- Two identical gears stand at the ends of a three-gear train in each leg of a robot. One sits on the gearbox that lifts the leg, one on its ball screw.
- Mesh: an idler of module 2, 33 teeth and 20° pressure angle, at 66 mm centres. Ratio 1:1. The idler's teeth stand from 21 to 36 mm above the datum.
- Datum: the shoulder on which the gear sits. Both shafts are 20 mm, with a 6 mm parallel key 22 mm long.
- A steel deck plate has its top at 20 mm. The shaft passes it in a bore of at least 44 mm.
- At 28 mm the gear is clamped by a 32 mm slotted nut or a 30 mm disc. The nut needs a socket round it.
- A cover lies at 43 mm.
- Torque: 48 N m at peak, both ways, at 180 rpm. Grease, −30 °C.
- 800 a year.

The seat is below the deck plate's top and the mesh above it, so the gear has a 36 mm hub that reaches down into the bore and a 70 mm rim on top.

The teeth are 15 mm wide. At peak they carry 48 / 0.033 = 1.45 kN, which is about 130 MPa at the root. 42CrMo4, hobbed and induction-hardened, carries that and resists wear in plain grease. The bore is ground last, so that it is true after hardening.

The clamp face at 28 mm lies inside the rim. A recess 46 mm across and 8 mm deep sinks nut or disc into the gear and leaves room for the socket; it also keeps the height down under the cover.

The keyway runs the whole length, so it can be broached in one pass. The key's side sees 48 N m / 10 mm on 2.5 by 16 mm, or 120 MPa.

The model, in CadQuery:

```python
"""Lift gear. Heights are from the ground under the robot; the datum, the shoulder on which the gear sits, is at z = 843."""

import math
import cadquery as cq

EDGE = 0.5  # lead-in chamfer on turned edges


def polar(r, angle):
    return cq.Vector(r * math.cos(math.radians(angle)), r * math.sin(math.radians(angle)), 0)


CROWN_Z = 823
CROWN_T = 40
CROWN_TOP = CROWN_Z + CROWN_T
LIFT_MODULE, LIFT_TEETH, LIFT_BACKLASH, LIFT_BORE, LIFT_KEYWAY = 2, 33, 0.12, 20, (6, 12.8)  # DIN 6885
LIFT_HUB_Z, LIFT_GEAR_Z, LIFT_GEAR_TOP, SHAFT_END = 843, CROWN_TOP + 1, 879, 870
LIFT_CLAMP_Z = SHAFT_END + 1
LIFT_RIM = LIFT_MODULE * (LIFT_TEETH + 2)
LIFT_HUB = 36
LIFT_SOCKET = 46  # with room for the nut's socket


def blank():
    """The turned piece, with its outer edges chamfered."""
    inner_corners = [(LIFT_HUB / 2, LIFT_GEAR_Z), (LIFT_SOCKET / 2, LIFT_CLAMP_Z)]
    return (
        cq.Workplane("XZ")
        .polyline(
            [
                (LIFT_HUB / 2, LIFT_HUB_Z),
                (LIFT_HUB / 2, LIFT_GEAR_Z),
                (LIFT_RIM / 2, LIFT_GEAR_Z),
                (LIFT_RIM / 2, LIFT_GEAR_TOP),
                (LIFT_SOCKET / 2, LIFT_GEAR_TOP),
                (LIFT_SOCKET / 2, LIFT_CLAMP_Z),
                (LIFT_BORE / 2, LIFT_CLAMP_Z),
                (LIFT_BORE / 2, LIFT_HUB_Z),
            ]
        )
        .close()
        .revolve(360, (0, 0), (0, 1))
        .edges("%CIRCLE")
        .filter(lambda e: (round(e.radius(), 3), round(e.Center().z, 3)) not in inner_corners)
        .chamfer(EDGE)
    )


def tooth_gaps(teeth, z, height, module, backlash):
    """The gaps of a 20 degree involute gear with a tooth on +x."""
    pitch_r, pressure = module * teeth / 2, math.radians(20)
    base_r, root_r, out_r = pitch_r * math.cos(pressure), pitch_r - 1.25 * module, pitch_r + 1.2 * module

    def half_gap(r):
        roll = math.acos(min(base_r / r, 1))
        return math.degrees((math.pi * module / 2 + backlash) / (2 * pitch_r) + math.tan(roll) - roll - math.tan(pressure) + pressure)

    radii = [root_r + (out_r - root_r) * (k / 6) ** 1.5 for k in range(7)]
    flank = cq.Edge.makeSpline([polar(r, half_gap(r)) for r in radii])
    root_x = flank.startPoint().x
    fillet_r = (0.3 + 4 / teeth) * module  # as the hob leaves the root

    # where the root fillet meets the flank, as a fraction of the flank's length
    low, high = 0.0, 0.9
    for _ in range(40):
        middle = (low + high) / 2
        if flank.positionAt(middle).x + fillet_r * flank.tangentAt(middle).y < root_x + fillet_r:
            low = middle
        else:
            high = middle
    root_y = flank.positionAt(high).y - fillet_r * flank.tangentAt(high).x
    flank = flank.trim(flank.paramAt(high), flank.paramAt(0.98))  # ends just outside the rim

    def side(s):
        """The ends of the root, the fillet and the flank on one side of the gap."""
        start, end = flank.startPoint(), flank.endPoint()
        return cq.Vector(root_x, s * root_y, 0), cq.Vector(start.x, s * start.y, 0), cq.Vector(end.x, s * end.y, 0)

    (root_a, start_a, end_a), (root_b, start_b, end_b) = side(-1), side(1)
    outline = cq.Wire.assembleEdges(
        [
            cq.Edge.makeLine(root_a, root_b),
            cq.Edge.makeTangentArc(root_b, cq.Vector(0, 1, 0), start_b),
            flank,
            cq.Edge.makeLine(end_b, end_a),
            flank.mirror("XZ"),
            cq.Edge.makeTangentArc(root_a, cq.Vector(0, -1, 0), start_a),
        ]
    )
    profile = cq.Face.makeFromWires(outline)
    gap = cq.Solid.extrudeLinear(profile, cq.Vector(0, 0, height)).moved(cq.Location((0, 0, z)))
    return cq.Workplane("XY").polarArray(0, 180 / teeth, 360, teeth).eachpoint(lambda loc: gap.moved(loc))


def keyway(width, reach, start, end):
    """A keyway for the +x side of a bore."""
    return cq.Workplane("XY", origin=(0, 0, start)).box(reach, width, end - start, centered=(False, True, False))


result = (
    blank()
    .cut(tooth_gaps(LIFT_TEETH, LIFT_GEAR_Z, LIFT_GEAR_TOP - LIFT_GEAR_Z, LIFT_MODULE, LIFT_BACKLASH))
    .cut(keyway(*LIFT_KEYWAY, LIFT_HUB_Z, LIFT_GEAR_TOP))
)
```
